- Driven wheel of a 10:1 worm drive: 92 N m at 175 rpm, either way, dipping in oil at up to 93 °C.
- Datum: wheel centre.
- Worm: hardened steel, three right-hand starts, waisted to follow the wheel, axis 50.8 mm away. Thread 28 mm long at full height, fading out 18 mm either side of the middle; its waist is 20.6 mm at the pitch line and 24.2 mm over the tips. In the middle plane its flanks are straight and tangent to a circle of radius 16 about the wheel's axis. It takes 45% of the pitch. Sliding speed 2 m/s.
- Backlash 0.28 mm at the pitch line.
- Shaft seat 32.04 mm, with a 6.35 mm square key 28.6 long. A collar 38 mm across stops the hub at +18 mm, and a 40 mm spacer bears at -18 mm.
- The wheel enters its case through a 92 mm opening.
- 1,000 a year, each run in with its own worm.

Ten to one with three starts means 30 teeth, on a pitch radius of 50.8 - 10.3 = 40.5 mm. The tooth force is 92 / 0.0405 = 2,270 N.

Against hard steel at 2 m/s I choose tin bronze, CuSn12. The teeth take the 55% of the pitch that the thread leaves. With three in contact each carries 757 N, 2.4 mm above the root, and even at the pitch-line thickness of 4.5 mm over a 16 mm face it bends to only 34 MPa.

The teeth are hollowed round the worm, and each gap follows the farthest reach of the thread on its way through. A straight hob cannot cut that, so the blank is chill cast, turned and broached, and the teeth are milled, then lapped with the worm.

The outside is 86 mm, which clears the opening by 3 mm all round. The hub is 50 mm across and 36 mm long, to fill the space from collar to spacer and hold the full length of the key.

The part in build123d (millimetres):

```python
"""Gear."""

from math import asin, atan2, cos, hypot, pi, sin, sqrt
from build123d import *

CENTRES = 50.8
STARTS, TEETH = 3, 30
RATIO = TEETH / STARTS
PITCH_R, BASE_R = 40.5, 16
ADDENDUM = 1.8
DEDENDUM = 2.4
TOOTH_SHARE, BACKLASH = 0.55, 0.28
THREAD_HALF = 14
MESH_HALF = 18
GEAR_D, GEAR_W, HUB_D, HUB_W, HUB_BORE = 86, 16, 50, 36, 32
OUTPUT_KEY = 6.35


def half_tooth(radius):
    """Half the angle of a gear tooth in the middle plane, in radians, before backlash."""
    return TOOTH_SHARE * pi / TEETH + asin(BASE_R / radius) - asin(BASE_R / PITCH_R)


def keyway_floor(d, key):
    """From the shaft's axis: the keyway is half a key deep at its sides."""
    return (sqrt(d**2 - key**2) - key) / 2


FLANK_PLAY = BACKLASH / 4 / PITCH_R
CREST_R = CENTRES - sqrt((PITCH_R - ADDENDUM)**2 - THREAD_HALF**2)
THROAT_R = CENTRES - PITCH_R - ADDENDUM
THROAT_HALF = sqrt(THROAT_R**2 - (CENTRES - GEAR_D / 2)**2)


def gap_flank(radius, z, side):
    """A point of the gear's flank: the farthest that the thread reaches there on its way through the mesh."""
    reach = []
    for x in range(-MESH_HALF, MESH_HALF + 1):
        below = CENTRES - sqrt(radius**2 - x**2)
        height = CENTRES - hypot(z, below)
        half_thread = pi / TEETH - half_tooth(hypot(x, height)) + FLANK_PLAY
        reach.append(side * (asin(x / radius) - atan2(x, height) + atan2(z, below) / RATIO) + half_thread)
    return Vector(radius * cos(max(reach)), side * radius * sin(max(reach)))


def tooth_gap():
    """Two like halves meet in the middle plane, where each flank has its standing line of contact."""
    steps = [k / 6 for k in range(7)]
    with BuildPart() as gap:
        for station in range(9):
            z = station * (GEAR_W + 0.4) / 16
            low = PITCH_R - ADDENDUM + CREST_R - sqrt(CREST_R**2 - z**2)
            radii = [low + (GEAR_D / 2 + 0.5 - low) * k for k in steps]
            left, right = ([gap_flank(r, z, side) for r in radii] for side in (1, -1))
            with BuildSketch(Plane.XY.offset(z)):
                with BuildLine():
                    add([Edge.make_spline(flank, parameters=steps) for flank in (left, right)])
                    SagittaArc(left[0], right[0], ADDENDUM - DEDENDUM)
                    Line(right[-1], left[-1])
                make_face()
        add(loft(), rotation=(180, 0, 0))
    return gap.part


GEAR_SIDE = [(HUB_D / 2 - 1, HUB_W / 2), (HUB_D / 2, GEAR_W / 2 + 2), (HUB_D / 2 + 2, GEAR_W / 2), (GEAR_D / 2 - 1, GEAR_W / 2), (GEAR_D / 2, GEAR_W / 2 - 1), (GEAR_D / 2, THROAT_HALF)]
HUB_KEYWAY = keyway_floor(HUB_BORE, OUTPUT_KEY) + OUTPUT_KEY + 0.15

gap = tooth_gap()
side = [(HUB_BORE / 2, HUB_W / 2 - 0.8), (HUB_BORE / 2 + 0.8, HUB_W / 2), *GEAR_SIDE]
with BuildPart() as gear:
    with BuildSketch(Plane.XZ):
        with BuildLine():
            Polyline(*side[::-1], *[(r, -z) for r, z in side])
            ThreePointArc((GEAR_D / 2, -THROAT_HALF), (PITCH_R + ADDENDUM, 0), (GEAR_D / 2, THROAT_HALF))
        make_face()
    revolve(axis=Axis.Z)
    with PolarLocations(0, TEETH):
        add(gap, mode=Mode.SUBTRACT)
    Box(HUB_KEYWAY, OUTPUT_KEY, HUB_W, align=(Align.MIN, Align.CENTER, Align.CENTER), mode=Mode.SUBTRACT)

result = gear.part
```
